Up to 125 A at 58 V passes through this conductor, from a contactor to the feed of a battery breaker. Two insulating posts with M6 threads carry it, 63 mm apart along y; take the top of the rear post as the datum. The contactor's blade, 20 mm wide and 3 mm thick, is bolted down over the rear post, and a small ring terminal over the front one. The breaker's feed plate stands upright, its back face at y 108.5, and is fixed by an M6 bolt at height 18.8 that can be turned only from the front. Keep within 11.5 mm of the centreline at the front, where breakers stand on both sides. It works in indoor cabinet air. The yearly quantity is 2,000.

A flat bar along the posts, with its front end folded up behind the feed plate, makes the path in one piece. I use copper 20 x 3 mm, the same width as the contactor's blade.

The narrowest section is beside the 8.7 mm hole for a press-in M6 nut: 11.3 x 3 = 33.9 mm², or 3.7 A/mm² at 125 A. That nut lets the front bolt be tightened with no spanner behind. The post holes are 6.6 mm.

The fold rises 28.8 mm, which leaves 10 mm of copper above the bolt's axis. Its inside radius is 4.5 mm, 1.5 thicknesses, to keep the copper from cracking. The blank is laser cut, folded and tinned, and the nut goes in last so that its thread stays clean.

The part in OpenSCAD (millimetres):

```openscad
// Battery link. The brief's datum, the top of the rear post, lies at x -164, y 220, z 70.2.

$fn = 96;

D = 350;
T = 1.0;
T_FRAME = 2;  // the sheet that the posts stand on
CLEAR_M6 = 6.6;
CLINCH_M6 = 8.7;  // shank
MODULE_H = 41.5;
DECK_Z = T + MODULE_H + 0.7;
DECK_TOP = DECK_Z + T_FRAME;
SHOULDER = 44;
DIN_Y = D - 1 - SHOULDER;
CLAMP_Y = 25;
T_BAR = 3;
R_BAR = 4.5;
LINK_W = 20;
POST_H = 25;
BAR_END = 10;
COMB_BOLT_Z = 89;
BAR_Z = DECK_TOP + POST_H;
COMB_Y = DIN_Y + CLAMP_Y - T_BAR / 2;
LINK_X = -164;
SHUNT_Y = 130;
CONTACTOR_L = 90;
FRONT_POSTS_Y = 283;
R_CORNER = 3;
eps = 0.01;

JOINTS_XY = [[LINK_X, FRONT_POSTS_Y], [LINK_X, SHUNT_Y + CONTACTOR_L]];

// Cuts the two corners of a bar's end, which lies at y = 0 with the bar below it.
module end_corners(h) {
    for (s = [0, 1])
        mirror([s, 0, 0])
            translate([LINK_W / 2 - R_CORNER, -R_CORNER, 0])
                linear_extrude(h)
                    difference() {
                        square(R_CORNER + eps);
                        circle(R_CORNER);
                    }
}

// A bar from y to the front, where its end is folded up behind the breaker's feed plate.
module bar_run(x, y) {
    top = COMB_BOLT_Z + BAR_END;
    r_out = R_BAR + T_BAR;
    bend = [COMB_Y - r_out, BAR_Z + r_out];
    step = 360 / $fn;

    translate([x, 0, 0])
        difference() {
            rotate([90, 0, 90])
                linear_extrude(LINK_W, center = true)
                    polygon(concat(
                        [[y, BAR_Z]],
                        [for (a = [-90 : step : 0]) bend + r_out * [cos(a), sin(a)]],
                        [[COMB_Y, top], [COMB_Y - T_BAR, top]],
                        [for (a = [0 : -step : -90]) bend + R_BAR * [cos(a), sin(a)]],
                        [[y, BAR_Z + T_BAR]]
                    ));

            translate([0, COMB_Y + eps, top])
                rotate([90, 0, 0])
                    end_corners(T_BAR + 2 * eps);

            translate([0, COMB_Y + eps, COMB_BOLT_Z])
                rotate([90, 0, 0])
                    cylinder(d = CLINCH_M6, h = T_BAR + 2 * eps);
        }
}

module link() {
    rear_y = SHUNT_Y + CONTACTOR_L - BAR_END;

    difference() {
        bar_run(LINK_X, rear_y);

        translate([LINK_X, rear_y, BAR_Z - eps])
            mirror([0, 1, 0])
                end_corners(T_BAR + 2 * eps);

        for (p = JOINTS_XY)
            translate([p[0], p[1], BAR_Z - eps])
                cylinder(d = CLEAR_M6, h = T_BAR + 2 * eps);
    }
}

link();
```
